Ten times a year we need the fixed punch of a draw die, which forms an oiled 0.8 mm steel panel under 760 kN: 1,000 x 550, corners R45, 30 deep to z 475, walls sloping 10° to a rim 11 mm below the top along the long sides, 9 at the ends and 2 at the corners, and inside it a flat top, 924 x 472 centred at 0/9, with recesses (x/y centre, size, depth) at 0/-12, 488 x 294, 8; 380/-82, 116 x 148, 5; 0/-206, 890 x 20, 2.5; 380/22, 36 round, 3; and two hinge recesses, 4 deep, at the left edge, y 169 and -125. Positions are from the centre of the die's base. The punch stands at z 170 in a 1,096 x 646 recess, drained by 20 mm holes at ±140/±120 and ±380/±120, on M16 screws at ±440/±298, ±140/-298, ±100/298 and 16 mm dowels at -522/-200, 522/230; a blank holder, underside at z 215, slides around it on eight bought plates, 100 x 125 x 20, four M12 each, with faces at y ±285 (x ±300) and x ±510 (y ±130), centred at z 322.

The form needs a hard, polished skin on a stiff body. I cast the punch in GJL-300 by lost foam, mill the form with ball cutters, then surface harden and polish it.

- Eight cells, cored from below, leave 40 mm body walls and a top 47 to 55 mm thick.
- Below z 400 the body steps in 15 mm. Only the head is milled to the outline, and half the thickness of each slide plate fits under it.
- Each plate has a milled pad and a ledge below it, so its screws are spared the downward rub.
- The foot spreads to 1,090 x 640. Less the cells, it presses on its seat with about 2 MPa.
- Screw heads are sunk 17 mm into the foot. Its top is at z 208, so a 16 mm head left standing would hit the holder.
- Eight 5 mm vents let air and oil out of the closed recesses into the cells.
- Four M16 threads in the long walls, at z 365, take hoist rings.

The model, in CadQuery:

```python
"""Punch."""

import cadquery as cq
from math import radians, sin

PUNCH_SEAT = 170
EDGE_R = 5
CORE_R = 20
PAD = 5  # machined pads stand so far proud
FACE = 445
PUNCH_L, PUNCH_W, PUNCH_R, DRAW, TAPER, NOSE_R = 1000, 550, 45, 30, 10, 5
PUNCH_TOP, FORM_R, CREST_R = FACE + DRAW, 3, 2.5
HEAD_BASE, BODY_INSET, FOOT_OUT, FOOT_TOP = 400, 15, 45, 208
PUNCH_CELLS, PUNCH_SKIN = ([(20, 260), (300, 445)], [(20, 220)]), 55  # cored from below
PANEL, WALL_SLOPE = (0, 9, 924, 472, 15), 35  # the flat top: x, y, length, width, corner
POCKET, LOCK, CREASE = (0, -12, 488, 294, 40, 8), (380, -82, 116, 148, 14, 5), (0, -206, 890, 20, 8, 2.5)  # the same, and depth
DIMPLE_Y, DIMPLE_D, DIMPLE_DEPTH = 22, 36, 3
HINGE_PITCH, HINGE_XS, HINGE_WS, HINGE_R, HINGE_DEPTH = 294, (-410, -318), (112, 48), 12, 4
HOIST_X, HOIST_Y, HOIST_Z, HOIST_PAD = 410, 283, 365, 56  # for M16 swivel hoist rings, above the centre of mass
VENT_D = 5
RIM_DROP, SIDE_LEDGE, END_LEDGE = 2, (365, 435, 11), (212, 230, 9)  # the rim ramps down to a ledge along each side: foot, top, depth
LEDGE_OUT, LEDGE_H = 14, 20  # each plate stands on a machined ledge
WEAR_W, WEAR_H, WEAR_Z, WEAR_X, WEAR_Y = 100, 125, 322, 300, 130  # VDI 3357
WEAR_HOLES = [(x, y) for x in (-25, 25) for y in (-37.5, 37.5)]
METRIC = {6: (1, 10, 5, 6.6, 11), 8: (1.25, 13, 6, 9, 15), 10: (1.5, 16, 8, 11, 18), 12: (1.75, 18, 10, 13.5, 20), 16: (2, 24, 14, 17.5, 26)}
SIDES = (-1, 1)


def four(x, y):
    """A place and its images in both centre lines."""
    return sorted({(sx * x, sy * y) for sx in SIDES for sy in SIDES})


def at_height(z):
    return [cq.Plane(origin=(0, 0, z), xDir=(1, 0, 0), normal=(0, 0, 1))]


def upright(x, y, z, nx, ny):
    """A seat on a wall that faces (nx, ny): local z out of the wall, local y up."""
    return cq.Plane(origin=(x, y, z), xDir=(-ny, nx, 0), normal=(nx, ny, 0))


PUNCH_SCREWS = [(s * x, y) for x, y in ((440, -298), (440, 298), (140, -298), (100, 298)) for s in SIDES]
PUNCH_DOWELS = [(-522, -200), (522, 230)]
HOISTS = [upright(x, y, HOIST_Z, 0, y / abs(y)) for x, y in four(HOIST_X, HOIST_Y)]
VENTS = [(x, y + POCKET[1]) for x, y in four(215, 118)] + [LOCK[:2], (LOCK[0], DIMPLE_Y + 6)]
VENTS += [(x, CREASE[1]) for x, _ in four(215, 0)]
PUNCH_SINK = 17
WEAR_BACK = PUNCH_L / 2 - BODY_INSET + PAD, PUNCH_W / 2 - BODY_INSET + PAD
WEAR_SEATS = [upright(x, y, WEAR_Z, 0, y / abs(y)) for x, y in four(WEAR_X, WEAR_BACK[1])]
WEAR_SEATS += [upright(x, y, WEAR_Z, x / abs(x), 0) for x, y in four(WEAR_BACK[0], WEAR_Y)]
WEAR_PAD_W = WEAR_W + 10
PUNCH_TAPS = [(WEAR_SEATS, WEAR_HOLES, 12, 22), (HOISTS, [(0, 0)], 16, 32)]
PUNCH_DOWEL = 16, 60, 28  # ISO 8735: diameter, length, depth of its hole in the shoe


def bore(body, seats, points, d, depth):
    for seat in seats:
        body = body.cut(cq.Workplane(seat).pushPoints(points).circle(d / 2).extrude(-depth))
    return body


def drill_depth(size, depth):
    return depth + 2 * METRIC[size][0]


def tap(body, taps):
    for seats, points, size, depth in taps:
        body = bore(body, seats, points, size, depth)
        body = bore(body, seats, points, size - METRIC[size][0], drill_depth(size, depth))
    return body


def counterbore(body, seats, points, size, sink, depth):
    body = bore(body, seats, points, METRIC[size][3], depth)
    return bore(body, seats, points, METRIC[size][4], sink)


def rounded(length, width, corner):
    return cq.Sketch().rect(length, width).vertices().fillet(corner)


def box(xs, ys, zs, corner):
    """A block between limits with its images in both centre lines; upright corners rounded."""
    return (
        cq.Workplane(origin=(0, 0, zs[0]))
        .pushPoints(four(sum(xs) / 2, sum(ys) / 2))
        .rect(xs[1] - xs[0], ys[1] - ys[0])
        .extrude(zs[1] - zs[0])
        .edges("|Z")
        .fillet(corner)
    )


def pads(body, seats, width, height, thick=PAD):
    for seat in seats:
        body = body.union(cq.Workplane(seat).rect(width, height).extrude(-thick))
    return body


def ledges(body, seats, width, height):
    """A shoulder under each slide plate of that height."""
    for seat in seats:
        body = body.union(
            cq.Workplane(seat)
            .workplane(offset=LEDGE_OUT)
            .center(0, -(height + LEDGE_H) / 2)
            .rect(width, LEDGE_H)
            .extrude(-(LEDGE_OUT + 2 * PAD))
        )
    return body


def core(body, cells, zs):
    for xs in cells[0]:
        for ys in cells[1]:
            body = body.cut(box(xs, ys, zs, CORE_R))
    return body


def punch_casting():
    """Foot, body, pads and the head up to the form."""
    punch = cq.Workplane()
    for out, corner, z0, z1 in ((FOOT_OUT, PUNCH_R, PUNCH_SEAT, FOOT_TOP), (-BODY_INSET, PUNCH_R - BODY_INSET, FOOT_TOP, HEAD_BASE),
                                (0, PUNCH_R, HEAD_BASE, FACE)):
        block = (
            cq.Workplane(origin=(0, 0, z0))
            .placeSketch(rounded(PUNCH_L + 2 * out, PUNCH_W + 2 * out, corner))
            .extrude(z1 - z0)
        )
        punch = punch.union(block) if punch.solids().size() else block
    # the body's outline, where it meets the foot and the head
    x, y = PUNCH_L / 2 - PAD, PUNCH_W / 2 - PAD
    outline = cq.selectors.BoxSelector((-x, -y, FOOT_TOP - 1), (x, y, HEAD_BASE + 1), boundingbox=True)
    punch = punch.faces("|Z").edges(outline).fillet(EDGE_R)
    punch = pads(punch, WEAR_SEATS, WEAR_PAD_W, WEAR_H + 10)
    punch = ledges(punch, WEAR_SEATS, WEAR_PAD_W, WEAR_H)
    punch = pads(punch, HOISTS, HOIST_PAD, HOIST_PAD, HOIST_Y - PUNCH_W / 2 + BODY_INSET)
    return core(punch, PUNCH_CELLS, (PUNCH_SEAT, PUNCH_TOP - PUNCH_SKIN))


def make_rim():
    """The drawn wall, whose top dips to a ledge between the corners."""
    top = PUNCH_TOP - RIM_DROP
    rim = (
        cq.Workplane(origin=(0, 0, FACE))
        .placeSketch(rounded(PUNCH_L, PUNCH_W, PUNCH_R))
        .extrude(DRAW, taper=TAPER)
    )
    for plane, (a, b, depth) in (("XZ", SIDE_LEDGE), ("YZ", END_LEDGE)):
        half = [(a, PUNCH_TOP - depth), (b, top), (PUNCH_L, top), (PUNCH_L, top + DRAW)]
        dip = (
            cq.Sketch()
            .polygon([*half, *[(-u, z) for u, z in half[::-1]], half[0]])
            .vertices("not(<X or >X)")
            .fillet(3 * NOSE_R)
        )
        rim = rim.cut(cq.Workplane(plane).workplane(offset=-PUNCH_L).placeSketch(dip).extrude(2 * PUNCH_L))
    # one half, mirrored
    rim = rim.cut(cq.Workplane(origin=(PUNCH_L / 2, 0, FACE)).box(PUNCH_L, PUNCH_L, PUNCH_L))
    rim = rim.mirror("YZ", union=True)
    return (
        rim.faces()
        .filter(lambda f: abs(f.normalAt().z - sin(radians(TAPER))) < 0.01)
        .edges()
        .filter(lambda e: e.BoundingBox().zmin > FACE + 1)
        .fillet(NOSE_R)
    )


def make_panel():
    """The punch's flat top with the panel's embosses."""
    rims = []
    for x, y, length, width, corner, depth in (POCKET, LOCK, CREASE):
        rims.append((x, y, rounded(length, width, corner), depth))
    rims.append((LOCK[0], DIMPLE_Y, cq.Sketch().circle(DIMPLE_D / 2), DIMPLE_DEPTH))
    half = [(-PUNCH_L / 2, HINGE_WS[0] / 2), (HINGE_XS[0], HINGE_WS[0] / 2), (HINGE_XS[1], HINGE_WS[1] / 2)]
    outline = [(x, -y) for x, y in half] + half[::-1]
    for s in SIDES:
        hinge = cq.Sketch().polygon([*outline, outline[0]]).vertices().fillet(HINGE_R)
        rims.append((0, DIMPLE_Y + s * HINGE_PITCH / 2, hinge, HINGE_DEPTH))
    panel = (
        cq.Workplane(origin=(*PANEL[:2], PUNCH_TOP))
        .placeSketch(rounded(*PANEL[2:]))
        .extrude(-SIDE_LEDGE[2] - 1, taper=-WALL_SLOPE)
    )
    for x, y, rim, depth in rims:
        room = (
            cq.Workplane(origin=(x, y, PUNCH_TOP))
            .placeSketch(rim)
            .extrude(-depth, taper=WALL_SLOPE)
            .faces("<Z")
            .edges()
            .fillet(FORM_R)
        )
        panel = panel.cut(room)
    return panel.faces(">Z").edges().fillet(CREST_R)


rim, panel = make_rim(), make_panel()
skins = [part.val().Shells()[0] for part in (rim, panel)]


def on_seam(edge):
    """Whether an edge runs where the panel's wall meets the top of the rim."""
    middle = cq.Vertex.makeVertex(*edge.positionAt(0.5).toTuple())
    return all(middle.distance(skin) < 0.01 for skin in skins)


punch = rim.union(panel).edges().filter(on_seam).fillet(CREST_R)
punch = punch.union(punch_casting())
punch = counterbore(punch, at_height(FOOT_TOP), PUNCH_SCREWS, 16, PUNCH_SINK, FOOT_TOP - PUNCH_SEAT)
punch = bore(punch, at_height(FOOT_TOP), PUNCH_DOWELS, PUNCH_DOWEL[0], FOOT_TOP - PUNCH_SEAT)
punch = bore(punch, at_height(PUNCH_TOP), VENTS, VENT_D, PUNCH_SKIN)
punch = tap(punch, PUNCH_TAPS)

result = punch
```
